- Job: close the outer end of a rover's wheel hub and pass the gearmotor's torque to the wheel, 4 N m rated and 8 N m peak. The gearhead must feel no side load, though the shaft may sit slightly off centre.
- Datum: the hub's outer face, 64 mm across. Its bore is 42.04 mm, and a bearing's outer ring lies 5 mm down it.
- A fixed housing ends 1 mm below the datum, with a retaining ring up to 33 mm across behind that.
- The shaft is 8 mm with two flats 6 mm apart, and ends 11 mm above the datum. A felt and a 15 mm washer go on its end.
- The wheel centres on this part in a 64 mm recess, 3 mm deep. Four M3 on a 56 mm circle clamp wheel, this part and hub. Inside them the wheel is open to 46 mm.
- Dusty. Twelve a year.

A tight fit on the shaft would make the gearhead carry the wheel whenever the two were slightly out of line. So the shaft stands in a broached slot, 8.3 x 6.1 mm, that drives its flats by a couple and lets it float along the slot. At 8 N m the flats' corners, 5.3 mm apart, press with some 1.5 kN each, so the slot is in steel, 8 mm thick.

A slot in the cap itself wouldn't keep side load off the gearhead. With the shaft off centre across the slot, one corner would bear first, 2.65 mm from the axis, and push the shaft aside with up to 3 kN at 8 N m, until the other corner touched. So the slot is in a loose block, 16 mm along the flats and 18 mm across them. It lies in a pocket in the cap's outer side with 0.2 mm of room at either end, and slides across the flats. A square block could go in a quarter turn wrong, and then wouldn't free the shaft that way. The block's corners are chamfered 2.5 mm, to clear the pocket's round ones, and press on its walls with some 0.6 kN each at 8 N m, so the cap is 7075. The 2 mm floor under the block is open to 9 mm, clear of the shaft. With 0.05 mm of room between block and walls, the price is about 1.3° of play each way.

Greased, that leaves only friction, but at a coefficient of 0.1 this is still up to 0.1 x 2 x 1.5 = 0.3 kN of side load along the slot at 8 N m, and 0.1 x 2 x 0.6 = 0.12 kN across it. So the need for no side load isn't fully met, and before the cap is made the gearhead's data sheet must be seen to allow the two together, 0.32 kN.

The pocket is 22.6 mm across its corners, too wide for a 15 mm washer. The wheel drive's designer is asked for the block, as a new piece, and for felt and washer of 28 mm.

The rest is turned. A 41.99 mm spigot centres the cap in the hub and stops 0.2 mm short of the bearing, so a ring that works loose can't wander. It is hollow to 38.4 mm, clear of the retaining ring. The rim is 63.94 mm across and 3 mm thick, filling the wheel's recess and centring it. The outer boss is 44 mm, inside the wheel's opening. It ends in a 30 mm land, 1 mm below the shaft's end, where the washer presses the felt.

The part in FreeCAD (millimetres):

```python
"""Hub cap; z runs outward along the axle, and the hub's outer face lies at z = 47."""

import FreeCAD as App
import Part
from FreeCAD import Vector
from math import cos, radians, sin


def sind(angle):
    return sin(radians(angle))


def cosd(angle):
    return cos(radians(angle))


def polar(radius, angles):
    return [(radius * cosd(a), radius * sind(a)) for a in angles]


CLEAR = {2: 2.4, 2.5: 2.9, 3: 3.4, 4: 4.5, 5: 5.5}
MOTOR_SHAFT = 8
WHEEL_BEARING = (30, 42, 7)
WHEEL_SEATS = (14, 35)
HUB_FACE = 47
HUB_FLANGE_D = 64
CAP_T = 3
CAP_TOP = 57
DRIVE_BLOCK = (16, 18, 8)  # a loose steel block, slotted for the shaft's two flats: size along the flats, across them, and thickness
BLOCK_POCKET = (DRIVE_BLOCK[0] + 0.05, DRIVE_BLOCK[1] + 0.4, 2.2)  # the shaft slides along the block's slot, and the block across the flats
CAP_BORE = MOTOR_SHAFT + 1  # clear of the shaft
CAP_LAND = 30  # felt and washer, 28 across, cover the pocket
WHEEL_BOLTS = polar(28, (0, 90, 180, 270))


def pocket(width, height, radius, start, end):
    box = Part.makeBox(width, height, end - start, Vector(-width / 2, -height / 2, start))
    corners = [e for e in box.Edges if abs(e.Vertexes[0].Z - e.Vertexes[-1].Z) > 1]
    return box.makeFillet(radius, corners)


def turned(*profile):
    """A turned shape from the (diameter, z) corners of its section."""
    points = [Vector(d / 2, 0, z) for d, z in profile]
    section = Part.Face(Part.makePolygon(points + points[:1]))
    return section.revolve(Vector(0, 0, 0), Vector(0, 0, 1), 360)


def cap_section():
    pilot, rim, top, tip = WHEEL_BEARING[1] - 0.01, HUB_FLANGE_D - 0.06, HUB_FACE + CAP_T, WHEEL_SEATS[1] + WHEEL_BEARING[2] + 0.2
    return [(38.4, tip), (pilot - 0.8, tip), (pilot, tip + 0.4), (pilot, HUB_FACE), (rim, HUB_FACE), (rim, top - 0.5), (rim - 1, top), (44, top), (44, top + 3), (42, top + 4),
            (CAP_LAND + 2, top + 4), (CAP_LAND, CAP_TOP), (CAP_BORE, CAP_TOP), (CAP_BORE, HUB_FACE + 0.5), (CAP_BORE + 1, HUB_FACE), (38.4, HUB_FACE)]


def make_hub_cap():
    cap = turned(*cap_section())
    cap = cap.cut(pocket(*BLOCK_POCKET, CAP_TOP - DRIVE_BLOCK[2], CAP_TOP))
    for x, y in WHEEL_BOLTS:
        cap = cap.cut(Part.makeCylinder(CLEAR[3] / 2, CAP_T + 2, Vector(x, y, HUB_FACE - 1)))
    return cap


result = make_hub_cap()
Part.show(result)
```
